Nine of these level a robot on a laboratory bench, so 1,350 are used a year. Each enters an M8 thread, at least 12 mm long and with room for 24, in a face that is nominally 36 mm above the bench; a 6.8 mm high locknut tightens against that face from below. At some places the foot passes a 20 mm hole in a plastic skirt whose underside is 33 mm up. It must adjust by 3 mm either way with an ordinary spanner, carry 400 N, and stand wiping with 70% ethanol without marking the bench.

I turn the foot and its stud in one piece from 303 stainless bar, which machines freely and needs no coat against ethanol. It is passivated afterwards.

The stud is M8 and the foot is 54 mm high overall, so 18 mm of stud enters at the nominal height and 15 mm at the highest setting, which still fills a 12 mm thread. At 400 N its core carries only about 12 MPa.

The bottom is a ball of 11.5 mm radius cut flat. This leaves a sole 18 mm across with a blunt edge, which does not dig into the bench. Above it, a 12 mm neck has two flats, 10 mm apart and 6 mm high. They lie below the locknut, so one spanner can hold the foot while another tightens the nut. The neck stops at 24 mm, which leaves the nut clear of it at the lowest setting.

The model, in build123d:

```python
"""Foot. A ball foot with a flat sole, a neck with 10 mm spanner flats, and an M8 stud."""

from build123d import *

SIDES = (-1, 1)
UP = (Align.CENTER, Align.CENTER, Align.MIN)
FOOT_R, FOOT_CENTRE, FOOT_NECK, FOOT_H, FOOT_FLATS, FOOT_FLATS_Z = 11.5, 7, 24, 54, 10, 18


def turned(start, steps, bore=0, edge=0):
    """A round body along z, from start through steps of (diameter, end), with its end corners chamfered."""
    starts = [start] + [z for _, z in steps]
    corners = [(d / 2, z) for (d, z1), z0 in zip(steps, starts) for z in (z0, z1)]
    with BuildPart() as body:
        with BuildSketch(Plane.XZ) as section:
            Polygon((bore / 2, start), *corners, (bore / 2, starts[-1]), align=None)
            if edge:
                chamfer([section.vertices().sort_by_distance((*p, 0))[0] for p in (corners[0], corners[-1])], edge)
        revolve(axis=Axis.Z)
    return body.part


with BuildPart() as foot:
    with Locations((0, 0, FOOT_CENTRE)):
        Sphere(FOOT_R)
    split(bisect_by=Plane.XY)
    add(turned(10, [(12, FOOT_NECK), (8, FOOT_H)]))
    chamfer(foot.edges().sort_by(Axis.Z)[-1], 1)
    with Locations(*[(0, s * (FOOT_FLATS / 2 + 3), FOOT_FLATS_Z) for s in SIDES]):
        Box(20, 6, 10, align=UP, mode=Mode.SUBTRACT)

result = foot.part
```
